Screws raise a platform that carries a turntable. Two upright guides, 172 mm apart, keep the platform from shifting or twisting and end its travel both ways. Heights are from each guide's seat on the base.

- Base: 24 mm bore, 12 mm deep; four M8 threads on a 58 mm circle.
- Platform bush: dry-running, 30 mm bore, 16 mm long, with a 42 mm flange underneath.
- With the platform raised, the flange's lower face is at 125.6 mm and the platform's top at 143.4 mm.
- Stops: 62 mm below that position and 2 mm above it. A 40 mm washer with an M8 screw is available for the upper one.
- Turntable torque: 780 N m peak.
- Stop force: 10 kN down or 7.5 kN up on each guide.
- Needed: 400 a year.

Twist governs. The torque puts 780 / 0.172 = 4.5 kN on each post, about 71 mm above the point where the slim part begins. That is 322 N m on a section of 2,620 mm³, or 123 MPa. Quenched and tempered 42CrMo4 has a wide margin there.

Below the bush's travel the post thickens to 44 mm. The shoulder at 63.6 mm is the lower stop, a little wider than the bush's flange. The top, at 145.4 mm, carries the washer that stops the platform 2 mm above its raised position.

A 72 mm flange, 10 mm thick, takes the four screws. The 44 mm shaft just leaves room for their heads. A short spigot centres the post in the base.

The post is turned from bar. Only the guide length is ground, to 29.9 mm, which leaves 0.1 mm of play in the bush.

The model, in CadQuery:

```python
"""Lift post. Four screws hold its flange. Its collar is the lift's lower stop, the washer on its top the upper one."""

import math
import cadquery as cq

T6 = 6.35
T13 = 12.7
T16 = 15.88
PITCH = {3: 0.5, 4: 0.7, 5: 0.8, 6: 1, 8: 1.25, 10: 1.5}
CLEAR = {3: 3.4, 4: 4.5, 5: 5.5, 6: 6.6, 8: 9}
LEAD_IN = 0.5
SLIP = 0.03  # comes off a spigot
SPOT = 0.5  # depth of a milled seat in raw plate
END_THREAD = 18
GUIDE_BUSH_BORE, GUIDE_BUSH_WALL = 30, 2
FLOOR_GAP = 20
BASE_TOP = FLOOR_GAP + T6
RIB_H = 25
RIB_TOP = BASE_TOP + RIB_H
STROKE, OVERRUN = 60, 2
BED_T = 2  # the frame is too large for the mill, so the lift base lies on a bed of epoxy
LIFT_BASE_Z = RIB_TOP + BED_T
LIFT_BASE_TOP = LIFT_BASE_Z + T13
SEAT_Z = LIFT_BASE_TOP - SPOT
CARRIER_TOP = 209
CARRIER_Z = CARRIER_TOP - T16
GUIDE_PLAY, GUIDE_FOOT_D, GUIDE_SPIGOT_D, GUIDE_SPIGOT_L, GUIDE_FLANGE, GUIDE_FT, GUIDE_PCD = 0.1, 44, 24, 10, 72, 10, 58
GUIDE_SHOULDER, GUIDE_TOP = CARRIER_Z - GUIDE_BUSH_WALL - STROKE - OVERRUN, CARRIER_TOP + OVERRUN


def ring_of(diameter, count, start=0.0):
    """The places of a bolt circle."""
    turns = [math.radians(start + 360 * k / count) for k in range(count)]
    return [(diameter / 2 * math.cos(t), diameter / 2 * math.sin(t)) for t in turns]


GUIDE_HOLES = ring_of(GUIDE_PCD, 4, 45)


def half_section(points):
    """The half section of a turned piece, from (diameter, z) corners."""
    return cq.Workplane("XZ").polyline([(d / 2, z) for d, z in points]).close()


POST_COLLAR, POST_HIGH, POST_D = GUIDE_SHOULDER - SEAT_Z, GUIDE_TOP - SEAT_Z, GUIDE_BUSH_BORE - GUIDE_PLAY
POST_FOOT = [(GUIDE_SPIGOT_D - SLIP - 1, -GUIDE_SPIGOT_L), (GUIDE_SPIGOT_D - SLIP, LEAD_IN - GUIDE_SPIGOT_L), (GUIDE_SPIGOT_D - SLIP, 0), (GUIDE_FLANGE, 0), (GUIDE_FLANGE, GUIDE_FT)]
POST_SHAFT = [(GUIDE_FOOT_D, GUIDE_FT), (GUIDE_FOOT_D, POST_COLLAR), (POST_D, POST_COLLAR), (POST_D, POST_HIGH - 1), (POST_D - 2, POST_HIGH)]

post = half_section([(0, -GUIDE_SPIGOT_L), *POST_FOOT, *POST_SHAFT, (0, POST_HIGH)]).revolve(360, (0, 0, 0), (0, 1, 0))

# Blind thread, with the tap drill three pitches deeper
post = post.faces(">Z").workplane(origin=(0, 0, 0)).hole(8, END_THREAD)
post = post.faces(">Z").workplane(origin=(0, 0, 0)).hole(round(8 - PITCH[8] + 0.01, 1), END_THREAD + 3 * PITCH[8])

post = post.faces(">Z").workplane(origin=(0, 0, 0)).pushPoints(GUIDE_HOLES).hole(CLEAR[8])

result = post
```
